- Closes the open front of a robot arm over its moving slider.
- Datum: arm's mid-plane x = 0, free end y = 0, back of the arm z = 0. The arm is 636 long.
- It rests on two end plates, 10 thick, at y = 0 to 10 and 626 to 636. Their tops lie at z = 65 and reach x = ±39.5, with M3 threads at x = ±36, y = 5 and 631.
- Nothing can support it between them.
- The slider's middle runs below z = 55. Its two ribs pass outside |x| = 43, and a plate on them passes at z = 76.
- End caps have tabs outside |x| = 42.4.
- A hand may press on it with 10 N; it must not touch the slider.
- Clean, dry indoor air. 400 a year.

Stiffness over the free span decides the section. A flat strip 84 wide and 2 thick has I = 56 mm⁴. Pressed with 10 N in the middle, it would bend 13 mm, and the slider is only 10 mm below.

I keep the 2 mm wall but crown it by 4 mm and turn a short lip down at each edge. That makes it about ten times as stiff, so it bends less than 2 mm. An extrusion in 6063-T6 gives this shape over the whole length, and only sawing and four drilled holes follow.

The edges stand at x = ±42, 1 mm from the slider's ribs. The lips reach down past the end plates' tops with 0.5 mm of room at each side and only guide the cover on. The M3 screws place it sideways, with 0.2 mm of play in their 3.4 mm holes. Lands 13 wide, flat over 8.3 between their roundings, lie under the screw heads. The crown ends at z = 71, 5 mm under the passing plate. A shallow crease runs down the middle.

CAD program (FreeCAD, mm):

```python
"""Y cover."""

import math
import FreeCAD as App
import Part
from FreeCAD import Vector

AFT = Vector(0, 1, 0)
SIDES = (-1, 1)
CLEARANCE = {3: 3.4}

length = 636
cover_half = 42
land = 67  # top of the cover at its edges
crown = 71  # and in its middle
cover_flat = 9
cover_rib = 2

END_PLATE = 10
COVER = 2
COVER_LAND, COVER_LIP, COVER_SCREW_IN = 13, 3.5, 6
COVER_CREASE = (0.9, 0.7)


def figure(points):
    """A face through corners (x, z) or (x, z, radius)."""
    corners = [Vector(p[0], 0, p[1]) for p in points]
    runs = []  # the points of each corner: one if sharp, three along its arc if round
    for i, p in enumerate(points):
        corner = corners[i]
        if len(p) == 2:
            runs.append([corner])
            continue
        radius = p[2]
        back = (corners[i - 1] - corner).normalize()
        ahead = (corners[(i + 1) % len(corners)] - corner).normalize()
        half_angle = back.getAngle(ahead) / 2
        reach = radius / math.tan(half_angle)
        middle = (back + ahead).normalize() * (radius / math.sin(half_angle) - radius)
        runs.append([corner + back * reach, corner + middle, corner + ahead * reach])

    edges = []
    for i, run in enumerate(runs):
        if len(run) == 3:
            edges.append(Part.Arc(*run).toShape())
        edges.append(Part.LineSegment(run[-1], runs[(i + 1) % len(runs)][0]).toShape())
    return Part.Face(Part.Wire(edges))


def symmetric(half):
    """A face from the corners of its right half, listed from the bottom to the top."""
    return figure([*half, *[(-p[0], *p[1:]) for p in reversed(half) if p[0]]])


def end_places():
    return END_PLATE / 2, length - END_PLATE / 2


def cover_section():
    """A crowned strip with a crease down its middle, flat lands for its screws, and a lip at each edge."""
    half, under = cover_half, land - COVER
    return symmetric([
        (cover_flat - 1, crown - cover_rib),
        (half - COVER_LAND, under),
        (half - COVER, under),
        (half - COVER, land - COVER_LIP, 0.5),
        (half, land - COVER_LIP, 0.5),
        (half, land, 2),
        (half - COVER_LAND, land, 25),
        (cover_flat + 2, crown, 50),
        (COVER_CREASE[0], crown),
        (0, crown - COVER_CREASE[1]),
    ])


def cover_holes():
    spots = [(s * (cover_half - COVER_SCREW_IN), y) for s in SIDES for y in end_places()]
    return [Part.makeCylinder(CLEARANCE[3] / 2, COVER + 2, Vector(x, y, land - COVER - 1)) for x, y in spots]


part = cover_section().extrude(AFT * length)
result = part.cut(cover_holes())
Part.show(result)
```
